Top section of a telescoping camera mast on a small tracked vehicle. It slides in the section below and carries the camera head.

Heights count from the top of that lower section, which has a 28.75 mm bore and is 283 mm deep. A collar on it guides our part in a 25.55 mm bore from 0 to 14 mm and locks it with a screw from the side. A guide ring 20 mm long is bonded round our part's foot and must stay below zero. The head has a stub 22.3 mm across and 16 mm long, bonded into our part's top. Lowered, the head should stay at least 10 mm above the collar. Raised, it should go up at least 200 mm more.

The head weighs 1.5 kg, centred 80 mm above our part, and rough ground shakes it with 5 g. Cables run outside. Thirty a year.

Length first: 20 mm of guide ring, 200 mm of lift, 14 mm of collar and 10 mm of gap make 244 mm. I cut it at 268 mm, which gives 223 mm of lift and an 11 mm gap, and still fits the lower section's depth.

For the section, 25.4 mm tube with a 1.5 mm wall slides in the collar with 0.15 mm of play, and its 22.4 mm bore takes the head's stub with a thin glue gap.

Strength is checked at the collar with the mast up. Shaken at 5 g, the head pushes sideways with 74 N, 314 mm above it: 23 N m. The tube's section modulus is 636 mm³, so it sees about 36 MPa, which is little for 6061-T6.

That leaves nothing to machine. The tube is sawn from stock with no holes or slots, so the lock can grip it at any height.

The model, in CadQuery:

```python
"""Upper mast tube, lowered. z counts from the ground; the top of the section below, "Middle", lies at z = 663."""

import cadquery as cq

MAST_TUBES = {"Lower": (41.275, 2, 341, 612), "Middle": (31.75, 1.5, 380, 663), "Upper": (25.4, 1.5, 420, 688)}  # outside, wall, from, to

stage = "Upper"

d, wall, start, end = MAST_TUBES[stage]
result = (
    cq.Workplane("XY", origin=(0, 0, start))
    .circle(d / 2)
    .circle(d / 2 - wall)
    .extrude(end - start)
)
```
